- Closes the lower end of a motor sleeve on a flying toy, and keeps the motor in.
- Datum in mm: the motor's axis, and z = 0 at the lower face of its 8 mm can.
- Sleeve: 10.3 mm outside, ends at z = 1. It has a window 2.3 mm wide in each of two opposite flanks, lower edge at z = 3.2, upper edge at z = 4.8.
- The can stands 1 mm out of the sleeve and must be centred there.
- Two leads, 0.6 mm thick and 1.6 mm apart, leave sideways toward the body, square to the windows.
- Load: a fall may push the motor down with 23 N. It may sink 0.3 mm at most.
- The motor needs cooling air. The cap should come off without tools for repair.
- Black fur outside; 200,000 a year.

Two barbs in the sleeve's windows hold this cap without a screw. They are 2 mm wide with square ledges that catch by 0.4 mm, so 23 N gives 23 / 1.6 = 14 MPa. Each stands on a tongue between two slits. Pushing the cap on bends the tongue by 0.4 mm over about 3.8 mm, a strain near 4%. That is high for ABS, so the cap suits a few repairs and no more.

It is injection moulded and flocked. Openings in the floor under the barbs let the mould form their ledges without slides.

Inside, three stepped ribs stop 0.2 mm under the can and centre it with 0.05 mm of play. With 0.1 mm at the barbs, the motor sinks 0.3 mm.

A 3.4 mm slot lets out the leads, and a 5.2 mm vent in the foot admits air. The wall is about 1 mm, which makes the cap 12.5 mm across.

The model, in FreeCAD:

```python
"""Pod cap. Its z = 0 is the underside of its foot, 3.8 mm below the can's lower face. MOTOR_Z, CAP_Z and the other constants ending in _Z down to CATCH_Z are heights over the floor on which the toy stands."""

import math
import FreeCAD as App
import Part
from FreeCAD import Vector

WALL = 1
DRAFT = 1
PLAY = 0.1
MOTOR_D, MOTOR_L, MOTOR_Z = 8, 20, 38  # 8 x 20 coreless motor and the height of its front face
MOTOR_END_Z = MOTOR_Z - MOTOR_L
TUBE_D, TUBE_END_Z = 10.3, MOTOR_END_Z + 1  # the can's end stands out of the sleeve, and the cap centres it
CAP_D, CAP_Z, CAP_H, CAP_EDGE, CAP_SLOT_W = 12.5, 14.2, 8.6, 1, 3.4
CAP_FOOT_D, CAP_FOOT_H, CAP_VENT_D = 7.6, 1.6, 5.2
BARB_W, BARB_GRIP, BARB_PLAY, CATCH_Z = 2, 0.4, 0.2, TUBE_END_Z + 2.2  # two square barbs on slit tongues clip the cap into windows of the sleeve, and bear the motor in a hard landing
BARB_IN, BARB_LAND, TONGUE_SLIT = 28, 0.2, 1  # a barb's lead-in to the pod's axis, and its nose: a thumb puts the cap on, and a fingernail lifts each tongue to take it off

ORIGIN, UP = Vector(0, 0, 0), Vector(0, 0, 1)


def tan(degrees):
    return math.tan(math.radians(degrees))


def peg(x, y, z0, z1, d, draft=0.5):
    """A round post or core pin from z0 to its tip at z1, where it is d across."""
    foot = d / 2 + abs(z1 - z0) * tan(draft)
    return Part.makeCone(foot, d / 2, abs(z1 - z0), Vector(x, y, z0), Vector(0, 0, z1 - z0))


def rounded_rectangle(x, y, z, length, width, radius):
    """A level wire with round corners, centred on x, y."""
    arcs = []
    for start, side_x, side_y in ((0, 1, 1), (90, -1, 1), (180, -1, -1), (270, 1, -1)):
        centre = Vector(x + side_x * (length / 2 - radius), y + side_y * (width / 2 - radius), z)
        angles = [math.radians(start + turn) for turn in (0, 45, 90)]
        arcs.append(Part.Arc(*[centre + Vector(radius * math.cos(a), radius * math.sin(a), 0) for a in angles]))
    edges = []
    for arc, following in zip(arcs, arcs[1:] + arcs[:1]):
        edges += [arc.toShape(), Part.LineSegment(arc.EndPoint, following.StartPoint).toShape()]
    return Part.Wire(edges)


def block(x, y, z0, z1, length, width, radius, draft=DRAFT):
    """A drafted block with round corners from z0 to z1; its sizes hold at z1."""
    grow = abs(z1 - z0) * tan(draft)
    wires = [rounded_rectangle(x, y, z, length + 2 * more, width + 2 * more, radius + more) for z, more in ((z0, grow), (z1, 0))]
    return Part.makeLoft(wires, True, True)


def turned(points, angle=360):
    """A profile of (radius, height) points revolved about the z axis, from the +x side on."""
    corners = [Vector(r, 0, z) for r, z in points]
    return Part.Face(Part.makePolygon(corners + corners[:1])).revolve(ORIGIN, UP, angle)


CAP_SEAT_R, CAP_FLOOR = TUBE_D / 2 + PLAY / 2, CAP_FOOT_H + WALL
BARB_R = TUBE_D / 2 - BARB_GRIP
BARB_Z = CATCH_Z - CAP_Z + PLAY  # a barb's ledge


def cap_slots():
    """The slot that lets the motor's leads out toward the body, and a slit on each side of the two tongues."""
    aside = (BARB_W + TONGUE_SLIT) / 2 + 0.25
    slits = [block(x, y, CAP_H + 1, CAP_FLOOR + 0.8, TONGUE_SLIT, 3, 0.2) for x in (aside, -aside) for y in (CAP_SEAT_R, -CAP_SEAT_R)]
    return [block(-CAP_D / 2, 0, CAP_H + 1, WALL + PLAY, CAP_D - 2, CAP_SLOT_W, 0.2), *slits]


def cap_windows():
    """The openings in the floor under the barbs."""
    inside = peg(0, 0, -1, CAP_H, 2 * CAP_SEAT_R + 0.06)
    return [block(0, side * CAP_SEAT_R, -1, BARB_Z + PLAY, BARB_W + 1, 2, 0.1, 0.5).common(inside) for side in (1, -1)]


seat, foot, vent = CAP_SEAT_R, CAP_FOOT_D / 2, CAP_VENT_D / 2
lean, heel, land = (CAP_H - CAP_FOOT_H) * tan(0.6), seat + 0.1, BARB_Z + BARB_LAND

cap = turned([(vent, 0), (foot, 0), (foot + 0.1, CAP_FOOT_H), (CAP_D / 2 - lean, CAP_FOOT_H), (CAP_D / 2, CAP_H), (seat + 0.25, CAP_H), (seat + 0.03, CAP_H - 0.3),
              (seat - 0.02, CAP_FLOOR), (vent + 0.05, CAP_FLOOR)])
for r, z, radius in ((CAP_D / 2 - lean, CAP_FOOT_H, CAP_EDGE), (foot, 0, CAP_EDGE / 2)):
    rim = [e for e in cap.Edges if isinstance(e.Curve, Part.Circle) and abs(e.Curve.Radius - r) < 1e-4 and abs(e.Curve.Center.z - z) < 1e-4]
    cap = cap.makeFillet(radius, rim)

for length, z in ((2.2, MOTOR_END_Z - BARB_PLAY), (seat - MOTOR_D / 2 - 0.05, TUBE_END_Z - BARB_PLAY)):  # stepped ribs back up and centre the motor
    rib = block(seat + 0.15 - length / 2, 0, CAP_FLOOR - 0.1, z - CAP_Z, length + 0.3, 1 if length > 1.5 else 0.9, 0.2)
    cap = cap.fuse([rib.rotated(ORIGIN, UP, angle) for angle in (0, 132, -132)]).removeSplitter()

cap = cap.cut([*cap_slots(), *cap_windows()]).removeSplitter()

half_arc = math.degrees(BARB_W / TUBE_D)
barb = turned([(BARB_R, BARB_Z), (heel + 0.2, BARB_Z), (heel, land + (heel - BARB_R) / tan(BARB_IN)), (BARB_R, land)], 2 * half_arc)
cap = cap.fuse([barb.rotated(ORIGIN, UP, angle - half_arc) for angle in (90, -90)]).removeSplitter()

result = cap
Part.show(result)
```
